The front shield of a servo motor bolts it to the machine, carries the front bearing and shaft seal, and closes the stator housing. Stations run rearward from the mounting face. The machine has a 95 mm register and four M8 screws on a 115 mm circle at 45°. The housing's face lies at 8, with an 85 mm bore 9 deep, sealed to IP65 by an 81 × 2 O-ring. Four M5 tie bolts enter from the machine side at ±45 across and ±29 up; their heads, 8.5 × 3.5, must stay below the face. A 4 mm dowel stands 5 out of the housing at 19 across, 44 down. The seal (32 × 5) starts at 1.5 and the bearing (47 × 14) at 8.5, held both ways. The end winding, 61 inside and 76 outside, starts at 17. The bearing brings 813 N radially and 200 N axially; 16 Nm passes to the machine. We need 3,000 a year.

A register, a bearing hub and a spigot on one thin web suit pressure die casting in A380 at 3,000 a year. The web is 4 mm, and the front recess stays as cast. Pilot, joint faces, bearing seat and seal bore are turned, from at least 0.35 mm of stock. Draft brings this to 1.2 mm at the bottom of the bearing seat, and the seal bore has 1.6 to 1.8 mm, because it is cast to suit the narrower stop behind the seal.

The hub is 54 mm outside, so it passes inside the 61 mm winding and leaves a 3.5 mm wall round the bearing. A shoulder holds the bearing in front, and a circlip groove of 49.5 mm behind.

The flange is 105 mm square and 8 thick. Tie-bolt counterbores are 4.5 deep, which sinks the heads 1 mm and leaves 3.5 mm under them. They clear the pilot by 1.5 mm.

The spigot is 84.95 mm, 8.5 long. Its groove floor of 81.8 mm leaves 1.6 mm for the 2 mm cord, a 20 % squeeze. The dowel hole is 0.1 mm loose, so the spigot alone does the centring.

The part in build123d (millimetres):

```python
"""Flange shield."""

import math
from build123d import *

FLANGE, FLANGE_T, FLANGE_CORNER_D = 105, 8, 140
PILOT_D, PILOT_H, MOUNT_PCD, MOUNT_D = 95, 3, 115, 9  # IEC 60072 FF115
RECESS_D, RECESS_AT, BOSS_D, BOSS_AT = 88.5, 3.5, 40, 1
EJECTOR_D, EJECTOR_PCD, EJECTOR_DEPTH = 6, 50, 0.3
TIE_X = 45
TIE_Y = 29
DRAFT = 1.5
CORE_DRAFT = 2.5
STOCK = 0.35
SPIGOT_D = 85
SPIGOT_PLAY = 0.05
SPIGOT_L = 8.5
SPIGOT_BORE = 78
GROOVE_D = 81.8
GROOVE_W = 2.65
GROOVE_FROM = 1.8
DOWEL_D = 4
DOWEL_OUT = 5
DOWEL_PLAY = 0.1
DOWEL_SPOT = (19, -44)
LEAD_IN = 0.5
TIE_HEAD_AT = 4.5
M5_CLEAR = 5.5
M5_HEAD_CLEAR = 9
SEAL_D, SEAL_W, SEAL_AT, SEAL_STOP_D = 32, 5, 1.5, 29.5
FRONT_BEARING, FRONT_BEARING_AT = (20, 47, 14, 28.6, 8), 8.5  # 6204: bore, outside, width, inner ring, ball
FRONT_HUB_D, FRONT_HUB_END, FRONT_WEB_AT, FRONT_RELIEF_D = 54, 27.5, 7.5, 40
BORE_CLIP = (49.5, 1.85, 1.75, 4.4)  # DIN 472 47 x 1.75
BASE = (Align.CENTER, Align.CENTER, Align.MIN)


def slope(degrees):
    return math.tan(math.radians(degrees))


def polar(r, degrees):
    return r * math.cos(math.radians(degrees)), r * math.sin(math.radians(degrees))


def four(x, y):
    return [(x, y), (-x, y), (-x, -y), (x, -y)]


MOUNT_HOLES = four(*polar(MOUNT_PCD / 2, 45))
TIE_HOLES = four(TIE_X, TIE_Y)
SHIELD_DOWEL_HOLE = (DOWEL_D + DOWEL_PLAY, DOWEL_OUT + 0.5)


def bend(before, corner, after, radius):
    """Start, middle and end of the arc that rounds a corner."""
    u, v = (before - corner).normalized(), (after - corner).normalized()
    half = math.radians(u.get_angle(v)) / 2
    run = radius / math.tan(half)
    return corner + u * run, corner + (u + v).normalized() * (radius / math.sin(half) - radius), corner + v * run


def outline(corners, plane=Plane.XY):
    """A closed sketch through corners (x, y), or (x, y, r) where they are rounded."""
    spots = [Vector(c[0], c[1]) for c in corners]
    turns = [bend(spots[k - 1], spots[k], spots[(k + 1) % len(spots)], c[2]) if c[2:] else (spots[k],) for k, c in enumerate(corners)]
    with BuildSketch(plane) as sketch:
        with BuildLine():
            for last, turn in zip(turns[-1:] + turns, turns):
                if (turn[0] - last[-1]).length > 1e-6:
                    Line(last[-1], turn[0])
                if len(turn) == 3:
                    ThreePointArc(*turn)
        make_face()
    return sketch.sketch


def section(*corners):
    """Half section (r, z) of a round feature."""
    return outline(corners, Plane.XZ)


def ring(inner_d, outer_d, z0, z1, edge=0):
    """Half section of a ring; edge chamfers its outside."""
    ri, ro = inner_d / 2, outer_d / 2
    rim = [(ro - edge, z0), (ro, z0 + edge), (ro, z1 - edge), (ro - edge, z1)] if edge else [(ro, z0), (ro, z1)]
    return section((ri, z0), *rim, (ri, z1))


def pin_hole(d, depth):
    """A blind hole from z = 0 down, with a lead-in."""
    with BuildPart() as hole:
        revolve(section((0, 0), (d / 2 + 0.3, 0), (d / 2, -0.3), (d / 2, -depth), (0, -depth - d / 2 * slope(31))), Axis.Z)
    return hole.part


def spigot(face, way, length):
    """Path (r, z) of a turned spigot, from its tip back to the joint face."""
    r, tip = (SPIGOT_D - SPIGOT_PLAY) / 2, face + way * length
    return [(r - LEAD_IN, tip), (r, tip - way * 2 * LEAD_IN), (r, face)]


def oring_groove(face, way):
    return ring(GROOVE_D, SPIGOT_D + 2, face + way * GROOVE_FROM, face + way * (GROOVE_FROM + GROOVE_W))


FLANGE_SEAL_BORE = [(SEAL_D / 2 + LEAD_IN, BOSS_AT), (SEAL_D / 2, BOSS_AT + LEAD_IN), (SEAL_D / 2, SEAL_AT + SEAL_W), (SEAL_STOP_D / 2, SEAL_AT + SEAL_W)]
FLANGE_BEARING_BORE = [(FRONT_BEARING[1] / 2 + LEAD_IN, FRONT_HUB_END), (FRONT_BEARING[1] / 2, FRONT_HUB_END - LEAD_IN), (FRONT_BEARING[1] / 2, FRONT_BEARING_AT),
                       (FRONT_RELIEF_D / 2, FRONT_BEARING_AT), (FRONT_RELIEF_D / 2, FRONT_BEARING_AT - 1), (SEAL_STOP_D / 2, FRONT_BEARING_AT - 1)]
FLANGE_PILOT = [(PILOT_D / 2 - LEAD_IN, -PILOT_H), (PILOT_D / 2, LEAD_IN - PILOT_H), (PILOT_D / 2, 0)]
BORE_CLIP_AT = FRONT_BEARING_AT + FRONT_BEARING[2]


def flange_casting():
    out, core = slope(DRAFT), slope(CORE_DRAFT)
    front, back, rim = -PILOT_H - STOCK, FLANGE_T + SPIGOT_L + STOCK, FLANGE_T + STOCK
    hub_end, floor = FRONT_HUB_END + STOCK, FRONT_BEARING_AT + STOCK
    pilot_r, spigot_r, seat_r, seal_r = PILOT_D / 2 + STOCK, SPIGOT_D / 2 + STOCK, FRONT_BEARING[1] / 2 - STOCK, SEAL_STOP_D / 2 - STOCK
    with BuildPart() as casting:
        with BuildSketch(Plane.XY.offset(-STOCK)):
            Rectangle(FLANGE, FLANGE)
            Circle(FLANGE_CORNER_D / 2, mode=Mode.INTERSECT)
        extrude(amount=FLANGE_T + 2 * STOCK, taper=DRAFT)
        Cylinder(pilot_r + 2, 2 * back, mode=Mode.SUBTRACT)
        revolve(section((seal_r, BOSS_AT - STOCK), (BOSS_D / 2, BOSS_AT - STOCK), (BOSS_D / 2 + 0.8, RECESS_AT, 1.5), (RECESS_D / 2 - 1, RECESS_AT, 3), (RECESS_D / 2, front),
                        (pilot_r, front), (pilot_r + PILOT_H * out, -STOCK, 0.8), (pilot_r + 2, -STOCK), (pilot_r + 2, rim), (spigot_r + SPIGOT_L * out, rim, 0.8), (spigot_r, back),
                        (SPIGOT_BORE / 2, back), (SPIGOT_BORE / 2 - (back - FRONT_WEB_AT) * core, FRONT_WEB_AT, 1.5),
                        (FRONT_HUB_D / 2 + (hub_end - FRONT_WEB_AT) * out, FRONT_WEB_AT, 1.5), (FRONT_HUB_D / 2, hub_end), (seat_r, hub_end),
                        (seat_r - (hub_end - floor) * core, floor, 1), (seal_r - (floor - BOSS_AT) * core, floor)), Axis.Z)
        with Locations((0, 0, RECESS_AT - 1)), PolarLocations(EJECTOR_PCD / 2, 3, 90):
            Cone(EJECTOR_D / 2 + 0.1, EJECTOR_D / 2, 1 + EJECTOR_DEPTH, align=BASE, mode=Mode.SUBTRACT)
    return casting.part


far, back = FLANGE_CORNER_D, FLANGE_T + SPIGOT_L
with BuildPart() as shield:
    add(flange_casting())
    revolve(section((BOSS_D / 2 + 2, -PILOT_H), *FLANGE_PILOT, (far, 0), (far, -9), (BOSS_D / 2 + 2, -9)), Axis.Z, mode=Mode.SUBTRACT)
    revolve(section((0, -9), (BOSS_D / 2 + 3, -9), (BOSS_D / 2 + 3, BOSS_AT), *FLANGE_SEAL_BORE, *reversed(FLANGE_BEARING_BORE), (SPIGOT_BORE / 2 - 3, FRONT_HUB_END),
                    (SPIGOT_BORE / 2 - 3, back), *spigot(FLANGE_T, 1, SPIGOT_L), (far, FLANGE_T), (far, 40), (0, 40)), Axis.Z, mode=Mode.SUBTRACT)
    revolve(oring_groove(FLANGE_T, 1), Axis.Z, mode=Mode.SUBTRACT)
    revolve(ring(FRONT_RELIEF_D, BORE_CLIP[0], BORE_CLIP_AT, BORE_CLIP_AT + BORE_CLIP[1]), Axis.Z, mode=Mode.SUBTRACT)
    with Locations(*MOUNT_HOLES):
        Cylinder(MOUNT_D / 2, FLANGE_T, align=BASE, mode=Mode.SUBTRACT)
        Cone(MOUNT_D / 2 + 0.3, MOUNT_D / 2, 0.3, align=BASE, mode=Mode.SUBTRACT)
    with Locations(*TIE_HOLES):
        Cylinder(M5_CLEAR / 2, FLANGE_T, align=BASE, mode=Mode.SUBTRACT)
        Cylinder(M5_HEAD_CLEAR / 2, TIE_HEAD_AT, align=BASE, mode=Mode.SUBTRACT)
    with Locations((*DOWEL_SPOT, FLANGE_T)):
        add(pin_hole(*SHIELD_DOWEL_HOLE), mode=Mode.SUBTRACT)

result = shield.part
```
